- Job: the round face over two touch keys on top of a household floor robot. A finger presses it, at up to about 20 N.
- Datum: the centre of a flat seat, heights counted up from it.
- The seat is a 2 mm floor with a 60 mm hole. A notch at the hole's rear edge, 3.2 mm wide, reaches 32 mm from the centre.
- A hinged lid closes round the panel. Its hole is 67.6 mm across and its face lies 2.5 mm above the seat; the panel should be flush with it.
- Two foam pads, 7 mm across and 11 mm tall when free, stand 24 mm left and right of the centre on a board 6.5 mm below the seat. They must stay squeezed against the panel to carry the touch signal.
- Status lamps on that board should show through.
- Dust, damp cloths, indoor light.
- 60,000 a year.

The touch signal wants a thin, even skin, and the finger wants a stiff one. I mould the panel in polycarbonate, which is tough when thin and can be tinted lightly enough for the lamps.

The skin is 1.5 mm thick. Its underside lies 1 mm above the seat, so the 11 mm pads are squeezed to 7.5 mm. The rim is 2.5 mm high, which brings the face flush with the lid, and 66.6 mm across, which leaves the lid 0.5 mm all round. A 0.4 mm bevel breaks its top edge.

A collar 59.8 mm across drops 1.8 mm into the hole and centres the panel. It stays within the 2 mm floor and clears the pads. A 2.9 mm key on it enters the notch and stops the panel turning. The flange outside the collar gives a ring 3.3 mm wide for adhesive, so no fastener shows.

CAD program (CadQuery, mm):

```python
"""Key panel."""

import cadquery as cq

DISH_Z = 77
RECESS_Z = 74.5
PANEL_R = 33.3
PANEL_HOLE = 30
PANEL_SKIN = 1.5


def make_key_panel():
    """A plain face over two touch keys; z = 0 is its seat."""
    high, skin = DISH_Z - RECESS_Z, PANEL_SKIN
    panel = (
        cq.Workplane("XZ")
        .polyline([
            (0, high), (0, high - skin), (PANEL_HOLE - 1.5, high - skin),
            (PANEL_HOLE - 1.4, -1.8), (PANEL_HOLE - 0.4, -1.8), (PANEL_HOLE - 0.1, -1.4),
            (PANEL_HOLE - 0.1, 0), (PANEL_R, 0), (PANEL_R, high - 0.4), (PANEL_R - 0.4, high),
        ])
        .close()
        .revolve(360, (0, 0), (0, 1))
    )
    # a key against turning
    key = (
        cq.Workplane("XY", origin=(0, PANEL_HOLE + 0.5, -1.8))
        .rect(2.9, 2.4)
        .extrude(0.5 + 1.8)
    )
    return panel.union(key)


result = make_key_panel()
```
